Staff stop a plasma etcher by a red button on the front of its power rack. This plate holds the button, and must not give so much that the push is lost. The button has a 22 mm threaded bush with a ring nut behind, latches after 5 mm of travel and may need 50 N. A yellow legend disc of 66 mm lies under it. The plate fills one of six slots at 69 mm pitch, 311 mm high. From its middle, where the button goes, the subrack has M4 threads at (0, ±146). Behind the plate, the subrack's flanges support it from 126 mm outward, above and below. It is wiped with alcohol and water. Sixty are needed a year.

What matters here is stiffness under the hand. The plate is 2.5 mm aluminium 5052, laser cut flat and powder coated.

A push of 50 N bends it between the subrack's flanges, 252 mm apart. Were its ends free to tilt, it would give 50 × 252³ / (48 × 70,000 × 89) = 2.7 mm. The screws, 20 mm beyond the flanges' edges, hold the ends back; held quite rigidly, the plate would give a quarter of that, 0.7 mm, so the true figure lies between. In 2 mm sheet the two limits are 5.2 and 1.3 mm: that would do with tight screws, but with slack ones it could give more than the button's own travel. Beside the button's hole the stress is at most 50 × 252 / 4 / (46.1 × 2.5² / 6) = 66 MPa, well within what the alloy bears.

The hole is 22.3 mm, a free fit for the bush. The plate is 68.4 mm wide, which shows the whole legend disc with 1.2 mm to spare on each side and leaves 0.6 mm to the next plate. Two 4.5 mm holes take the M4 screws at its ends.

CAD program (FreeCAD, mm):

```python
"""Stop face."""

import FreeCAD as App
import Part
from FreeCAD import Vector

U = 44.45
PANEL_GAP = 0.8
CLEAR = {2.9: 3.2, 3: 3.4, 4: 4.5, 5: 5.5, 6: 6.6, 10: 11, 12: 13.5}
BUSH_PLAY = 0.3  # of a threaded bush in its panel hole
FACE_T, MODULE_PITCH, MODULE_GAP = 2.5, 69, 0.6
SUBRACK_H = 7 * U - PANEL_GAP
MODULE_SCREW_Y = 146
STOP_D = 22


def pierce(shape, points, d, depth=1000):
    """Round holes, so deep to both sides of the plane."""
    holes = [Part.makeCylinder(d / 2, 2 * depth, Vector(x, y, -depth)) for x, y in points]
    return shape.cut(holes)


def block(w, h, z0, z1, r=0):
    box = Part.makeBox(w, h, z1 - z0, Vector(-w / 2, -h / 2, z0))
    if not r:
        return box
    corners = [e for e in box.Edges if e.BoundBox.ZLength > (z1 - z0) / 2]
    return box.makeFillet(r, corners)


def module_face():
    plate = block(MODULE_PITCH - MODULE_GAP, SUBRACK_H, 0, FACE_T, r=0.5)
    return pierce(plate, [(0, -MODULE_SCREW_Y), (0, MODULE_SCREW_Y)], CLEAR[4])


face = module_face()
face = pierce(face, [(0, 0)], STOP_D + BUSH_PLAY)

result = face
Part.show(result)
```
